Two axes of a loading robot, one level and one vertical, are each driven by a pinion on a hardened rack. One design must serve both.

Distances run from the shaft's shoulder:
- Shaft: 22 mm diameter, 36 mm long, with a 6 mm key standing 2.5 mm proud. An M8 screw and a 31 mm washer hold the pinion on.
- Rack: module 2, 20 degrees, 24 mm wide. It lies from 12.3 to 36.3 mm on one axis and from 14.1 to 38.1 mm on the other. Its pitch line is 26 mm from the shaft's centre.
- On the vertical axis the pinion enters through a 62 mm bore.
- Tooth force: 1.2 kN continuous, 2.6 kN peak, in both directions.
- Open to hall dust; greased.
- 120 a year.

A 26 mm pitch radius and module 2 give 26 teeth. The tip diameter is 56 mm, which passes the 62 mm bore.

The rack starts at least 12 mm from the shoulder, so the first 11 mm is a plain 40 mm hub and only the next 26 mm has teeth. In the worse position 23 mm of face engages. At 2.6 kN the tooth root sees 2,614 / (23 × 2 × 0.35), about 160 MPa.

The rack is hardened, so the pinion must be too: 16MnCr5, turned, broached, hobbed, case-hardened and ground. The teeth are thinned by 0.12 mm for running play.

At 37 mm the pinion is 1 mm longer than its seat, so the washer clamps the pinion and not the shaft's end. The keyway is 2.8 mm deep and runs right through, so it can be broached. It leaves 6 mm of metal in the hub.

The model, in FreeCAD:

```python
"""Small pinion."""

import math
import FreeCAD as App
import Part
from FreeCAD import Vector

Z = Vector(0, 0, 1)
LEAD_IN = 0.5
KEY = 6
KEY_WAY = 2.8
MODULE, PRESSURE_ANGLE, BACKLASH = 2, 20, 0.12
TOOTH = math.pi * MODULE
SMALL_TEETH = 26
HUB_D, HUB_L, PINION_L = 40, 11, 37
SHAFT_D = 22


def spun(outside, inside):
    """A round body from its outer and inner contours, each as (diameter, z) with z rising."""
    points = [Vector(d / 2, 0, z) for d, z in [*outside, *inside[::-1]]]
    return Part.Face(Part.makePolygon([*points, points[0]])).revolve(Vector(), Z, 360)


def barrel(d, z0, z1, edge=LEAD_IN):
    return [(d - 2 * edge, z0), (d, z0 + edge), (d, z1 - edge), (d - 2 * edge, z1)]


def bore(d, z0, z1, edge=LEAD_IN):
    return [(d + 2 * edge, z0), (d, z0 + edge), (d, z1 - edge), (d + 2 * edge, z1)]


PINION_BORE = bore(SHAFT_D, 0, PINION_L)


def pinion_blank(teeth):
    return [(HUB_D - 1, 0), (HUB_D, LEAD_IN), (HUB_D, HUB_L), *barrel(MODULE * (teeth + 2), HUB_L, PINION_L)]


def tooth_gaps(teeth):
    """The gaps of an involute spur gear that has a tooth on +x."""
    pitch_r, pressure = MODULE * teeth / 2, math.radians(PRESSURE_ANGLE)
    base, root, outer = pitch_r * math.cos(pressure), pitch_r - 1.25 * MODULE, pitch_r + 1.1 * MODULE
    flank = []
    for k in range(6):
        radius = base + (outer - base) * (k / 5) ** 1.5
        roll = math.acos(base / radius)
        flank.append((radius, (TOOTH / 2 + BACKLASH) / (2 * pitch_r) - (math.tan(pressure) - pressure) + math.tan(roll) - roll))
    left, right = ([Vector(r * math.cos(a), s * r * math.sin(a), 0) for r, a in [(root, flank[0][1]), *flank]] for s in (1, -1))
    right_flank, left_flank = Part.BSplineCurve(), Part.BSplineCurve()
    right_flank.interpolate(right[1:])
    left_flank.interpolate(left[:0:-1])
    gap = Part.Face(Part.Wire([
        *Part.makePolygon([left[1], left[0], right[0], right[1]]).Edges,
        right_flank.toShape(),
        Part.makeLine(right[-1], left[-1]),
        left_flank.toShape(),
    ]))
    return [gap.rotated(Vector(), Z, (k + 0.5) * 360 / teeth) for k in range(teeth)]


def keyway(length):
    return Part.makeBox(SHAFT_D / 2 + KEY_WAY, KEY, length, Vector(0, -KEY / 2, 0))


teeth = SMALL_TEETH

# turned by half a tooth, so that the seam of the round faces lies in a gap
part = spun(pinion_blank(teeth), PINION_BORE).rotated(Vector(), Z, 180 / teeth)
part = part.cut([gap.extrude(Z * PINION_L) for gap in tooth_gaps(teeth)])
part = part.cut(keyway(PINION_L))

result = part
Part.show(result)
```
